On top of a lift ram sit two chain sheaves, one each side of the rod's eye. One pin carries both. Design it; we build 20 trucks a year.

From the middle of the eye: the eye is 111.6 wide with a 40 bore. The sheaves are 54 wide, centred at 83 on each side, and run on dry 40 mm bushes that are 50 long. The bushes sit in 44 bores, 2 inside each face of the sheave; the bores open to 45 at the faces. Nothing supports the pin outside the sheaves. The pin also has to keep the sheaves from walking off sideways, with 1 to 2 mm of play in all.

Each chain pulls 27.6 kN at full load, and both its strands pull down, so a sheave puts 55 kN on the pin. It turns slowly, a few times per lift. The pin goes in from one side and must come out again to change bushes.

The sheaves hang outside the eye, so bending governs. The lever from the eye's face to a sheave's middle is 83 - 55.8 = 27.2 mm: 55 kN × 27.2 = 1.5 kN m. On a 40 pin that is 239 MPa. Plain S355 would have a margin of about 1.4, too little for a lifted load, so the pin is turned from quenched and tempered 42CrMo4.

The shank is 39.96, which slides into eye and bushes by hand. A 50 mm head, 5 thick, holds one sheave. At the other end a groove, 37.5 across and 1.85 wide, takes a standard circlip for a 40 shaft. Head and groove are 223.5 apart, and the eye, both sheaves and a support washer fill 222.1 of that, which leaves 1.4 of play. The groove lies outside the sheaves, where the pin carries no bending, so its notch does no harm.

The circlip alone would not hold its sheave safely. At its widest, opposite the gap, the ring reaches a radius of 18.75 + 4.4 = 23.15, only 0.65 past the 22.5 mouth of the sheave's bore, and it thins towards its lugs. So the support washer, 40 x 50 x 2.5, goes between sheave and ring. It reaches a radius of 25, which is 2.5 past the mouth all round.

The part in OpenSCAD (millimetres):

```openscad
// Free sheave pin, along z. The head's inner face lies on z = 0 and the middle of the eye at z = 110.5.

$fn = 96;

SHEAVE_W = 54;
PIN_D = 40;
FREE_Y = 83;
WASHER_T = 2.5;  // support washer 40 x 50, between sheave and circlip

FREE_GRIP = 2 * FREE_Y + SHEAVE_W + 1 + WASHER_T;

// Revolves (radius, height) points about z.
module turned(profile) {
    rotate_extrude()
        polygon(profile);
}

// A 40 pin with a head below z = 0 and a DIN 471 groove above its grip.
function pin_profile(grip, head = 5) =
    let (r = PIN_D / 2 - 0.02)
    [
        [0, -head], [24.5, -head], [25, 0.5 - head], [25, 0],
        [r, 0], [r, grip],
        [18.75, grip], [18.75, grip + 1.85],
        [r, grip + 1.85], [r, grip + 4.5],
        [r - 1, grip + 5.5], [0, grip + 5.5]
    ];

turned(pin_profile(FREE_GRIP));
```
